This part joins the four rotors of a small quadcopter to its body and takes its landings. From the centre, x aft, the motor axes lie at 120 mm radius, 45 degrees either side of x. Each motor has a 24 mm base with four M3 threads on a 16 mm circle, at 45 degrees to the arm's line, and a shaft screw that ends 0.2 mm above the seat. A leg is clamped beneath each motor, and its lip curves round the arm's end at 14.3 mm from the motor axis. The body is held by M3 screws at x = -33.5, -3 and 33.5, y = ±15.25. In a hard landing each leg's foot pushes up with 110 N, 206 mm from the centre. Flights are outdoors and dry, and 50 are needed a year.

The landing rules this part: 110 N at 206 mm bends each arm toward the centre. I make all four arms as one plate, milled from 7075-T6 and anodised, so the moment crosses solid metal and no joint.

Each arm tapers from 27 mm at the centre to 13 mm at the motor. In 4 mm plate that gives about 317 MPa along most of its length: 110 × 106 / (13.8 × 4² / 6) at 100 mm out. A 3 mm plate would see 564 MPa and yield, since the alloy stands 503.

The four end screws sit in 9.5 mm lugs beside the arms, and the other two in the hub, where 26 mm blends between the arms leave metal round them. Round pads of 28 mm carry the motors and leave 0.3 mm to the legs' lips. A 7 mm bore in each keeps the shaft's screw from rubbing.

The part in build123d (millimetres):

```python
"""Arm cross. A landing's moment passes from arm to arm in solid plate; the body's four end screws stand in lugs and the other two in the hub, so that no hole weakens an arm."""

import math
from build123d import *

def polar(radius, angle):
    return Vector(radius * math.cos(math.radians(angle)), radius * math.sin(math.radians(angle)))


def corners(sketch, *places):
    """The sketch's corners that lie nearest to these places."""
    return [sketch.vertices().sort_by_distance(Vector(p))[0] for p in places]


def pair(x, y):
    return [(x, -y), (x, y)]


MOTOR_R = 120  # half the motor diagonal
ARM_ANGLES = (135, 315, 225, 45)  # rotors 1 to 4: front right, rear left, front left, rear right
ARM_T, ARM_ROOT_W, ARM_END_W = 4, 27, 13  # the four arms are one plate, and widen toward its centre as a landing's moment grows
SIDE_BLEND, LUG_D, LUG_BLEND = 26, 9.5, 12  # the blend between the arms at each side, and lugs for screws
PAD_D, PAD_BLEND, PAD_BORE = 28, 12, 7
MOTOR_PCD = 16  # motor base standard: 4 x M3 on 16
PATTERN = 30.5  # standard square, 4 x M3, for the body's screws at x = -33.5 and -3
M3_CLEAR = 3.4
MOUNT_X = -3 - PATTERN / 2  # the middle of that square
MOUNT_HOLES = [*pair(MOUNT_X - PATTERN / 2, PATTERN / 2), *pair(MOUNT_X + PATTERN / 2, PATTERN / 2)]
ARM_HOLES = [(-x, y) for x, y in MOUNT_HOLES[:2]]  # the body's last two screws, at x = 33.5, mirror the foremost two
MOTOR_HOLES = [polar(MOTOR_PCD / 2, a) for a in ARM_ANGLES]


def arm_width(r):
    return ARM_ROOT_W + (ARM_END_W - ARM_ROOT_W) * r / (MOTOR_R - PAD_D / 2)


lug_x = ARM_HOLES[0][0]
with BuildSketch() as arm:
    Polygon(*pair(0, ARM_ROOT_W / 2)[::-1], *pair(MOTOR_R, arm_width(MOTOR_R) / 2), align=None)
    with Locations((MOTOR_R, 0)):
        Circle(PAD_D / 2)
    fillet(corners(arm, *pair(MOTOR_R - PAD_D / 2, ARM_END_W / 2)), PAD_BLEND)
with BuildPart() as cross:
    with BuildSketch() as plan:
        with PolarLocations(0, len(ARM_ANGLES), ARM_ANGLES[0]):
            add(arm.sketch)
        fillet(corners(plan, *pair(0, ARM_ROOT_W)), SIDE_BLEND)
        Rectangle(2 * lug_x, PATTERN)
        with GridLocations(2 * lug_x, PATTERN, 2, 2):
            Circle(LUG_D / 2)
        with GridLocations(2 * lug_x, 0, 2, 1):
            Circle((PATTERN - LUG_D) / 2, mode=Mode.SUBTRACT)  # one sweep from lug to lug
        fillet(corners(plan, *[p for way in (-1, 1) for p in pair(way * (lug_x + LUG_D / 2), (PATTERN + LUG_D) / 2)]), LUG_BLEND)
    extrude(amount=ARM_T)
    with Locations(*MOUNT_HOLES, *ARM_HOLES):
        Hole(M3_CLEAR / 2)
    with PolarLocations(MOTOR_R, len(ARM_ANGLES), ARM_ANGLES[0]):
        Hole(PAD_BORE / 2)
        with Locations(*MOTOR_HOLES):
            Hole(M3_CLEAR / 2)

result = cross.part
```
